Each track of a small robot has two 50 mm toothed belts, driven by a sprocket on either end of a shaft with 17 mm hexagon ends; eight are made a year. Distances run outward from the shaft bearing's face. The belt lies from −18 to 32 mm, with teeth 4.5 mm high, 9 mm wide and 22.4 mm apart, 18 to a turn, and its cords run at a radius of 64 mm. A fixed bearing housing, 66 mm across, reaches out to 0, and the frame ends at −12. The inner sprocket is driven by a reducer flange, 84 mm across, whose face is at 28 mm. Six soft bushes, 17.8 mm across on a 34 mm radius, reach from there in to 12 mm, and the heads of their screws to 5 mm. The shaft ends at 26.5 mm, where an M8 screw on a 24 mm washer clamps the sprocket against the bearing; its head has room in a 40 mm hollow in the flange, 12 mm deep. The reducer's fixed drum begins at 42 mm. The peak torque is 120 N m, half of it for each belt. Mud gets everywhere.

One shape should serve at both ends of the shaft, so it gets the hexagon and the six holes. It is turned from 6061, and the grooves are milled. The wheel is 126 mm across with 18 round-bottomed grooves, 11 mm wide and 6 mm deep, which leave the belt's teeth 1.5 mm at the tips. A 132 mm rim closes their outer ends, 2 mm beyond the belt, and keeps it on.

The inner side has a 72 mm recess that clears the bearing housing, and a small nose that meets only the bearing's inner ring. The outer side is dished so that the reducer's flange runs inside it. The web between is 23 mm thick, and the bushes engage it over 12 mm. At the peak each takes 120 / (6 × 0.034) = 590 N, or 2.7 MPa.

Two M4 threads in the dish take a puller, since a muddy hexagon sticks.

The part in CadQuery (millimetres):

```python
"""Sprocket. z runs outward from its inner face, which lies 11 mm inward of the bearing's face."""

import math
import cadquery as cq

PITCH = {3: 0.5, 4: 0.7, 5: 0.8, 6: 1, 8: 1.25, 10: 1.5, 12: 1.75}  # ISO coarse threads
LEAD_IN = 0.5


def polar(centre, radius, angle):
    return centre[0] + radius * math.cos(math.radians(angle)), centre[1] + radius * math.sin(math.radians(angle))


WHEEL_DIA = 126
WHEEL_GROOVES = 18
GROOVE_DIA = 11
GROOVE_DEPTH = 6
FRAME_T = 10
CARTRIDGE_L = 44
WHEEL_FROM = FRAME_T + 1  # a wheel's inner face, from the middle of its track
WHEEL_RECESS, WHEEL_NOSE, WHEEL_SEAT = 72, 27, CARTRIDGE_L / 2 - WHEEL_FROM
SPROCKET_W, SPROCKET_RIM, SPROCKET_RIM_T, SPROCKET_HUB, SPROCKET_HUB_W = 50, 132, 5, 36, 38
DISH_DIA, DISH_FLOOR, DISH_DEPTH, SPROCKET_HOLES, SPROCKET_HOLE_R, SPROCKET_HOLE_DIA = 112, 94, 15, 6, 34, 18
PULLER_R = 41  # two M4 holes in the dish take a puller; on the outer sprockets screws keep the soil out of them
SHAFT_HEX = 17
HEX_LEAD_IN = 1.8


def tapped(places, size, depth):
    """A blind thread down from the current places, drilled three pitches deeper."""
    drill = round(size - PITCH[size] + 0.01, 1)
    thread = places.circle(size / 2).extrude(-depth)
    return thread.union(places.circle(drill / 2).extrude(-depth - 3 * PITCH[size]))


def turned(profile):
    """Revolves (radius, z) corners about z."""
    return cq.Workplane("XZ").polyline(profile).close().revolve(360, (0, 0, 0), (0, 1, 0))


def ring_of(radius, count, start=0, centre=(0, 0)):
    return [polar(centre, radius, start + k * 360 / count) for k in range(count)]


COUPLING_PINS = ring_of(SPROCKET_HOLE_R, SPROCKET_HOLES, 30)
PULLER_HOLES = ring_of(PULLER_R, 2, 120)


def wheel_features(groove_length):
    """Grooves for the belt's teeth, and the recess round the bearing housing with a nose for the bearing's inner ring."""
    grooves = (
        cq.Workplane("XY")
        .polarArray(WHEEL_DIA / 2 - GROOVE_DEPTH + (GROOVE_DIA + 1) / 2, 0, 360, WHEEL_GROOVES)
        .slot2D(GROOVE_DIA + 1, GROOVE_DIA)
        .extrude(groove_length)
    )
    recess = turned([
        (0, 0),
        (WHEEL_RECESS / 2, 0),
        (WHEEL_RECESS / 2, WHEEL_SEAT + 1),
        (WHEEL_NOSE / 2, WHEEL_SEAT + 1),
        (WHEEL_NOSE / 2, WHEEL_SEAT),
        (SHAFT_HEX / 2 + HEX_LEAD_IN, WHEEL_SEAT),
        (SHAFT_HEX / 2, WHEEL_SEAT + HEX_LEAD_IN),
        (0, WHEEL_SEAT + HEX_LEAD_IN),
    ])
    return grooves, recess


def make_sprocket():
    floor = SPROCKET_W - DISH_DEPTH
    rim_from = SPROCKET_W - SPROCKET_RIM_T
    bore = (SHAFT_HEX - 1) / 2
    sprocket = turned([
        (bore, 0),
        (WHEEL_DIA / 2 - LEAD_IN, 0),
        (WHEEL_DIA / 2, LEAD_IN),
        (WHEEL_DIA / 2, rim_from),
        (SPROCKET_RIM / 2, rim_from),
        (SPROCKET_RIM / 2, SPROCKET_W - LEAD_IN),
        (SPROCKET_RIM / 2 - LEAD_IN, SPROCKET_W),
        (DISH_DIA / 2, SPROCKET_W),
        (DISH_FLOOR / 2, SPROCKET_HUB_W),
        (DISH_FLOOR / 2, floor),
        (SPROCKET_HUB / 2, floor),
        (SPROCKET_HUB / 2, SPROCKET_HUB_W),
        (bore, SPROCKET_HUB_W),
    ])
    grooves, recess = wheel_features(rim_from)
    pins = cq.Workplane("XY").pushPoints(COUPLING_PINS).circle(SPROCKET_HOLE_DIA / 2).extrude(SPROCKET_W)
    puller = tapped(cq.Workplane("XY", origin=(0, 0, floor)).pushPoints(PULLER_HOLES), 4, 9)
    hexagon = cq.Workplane("XY").polygon(6, 2 * SHAFT_HEX / math.sqrt(3)).extrude(SPROCKET_W)
    return sprocket.cut(grooves).cut(recess).cut(pins).cut(puller).cut(hexagon)


result = make_sprocket()
```
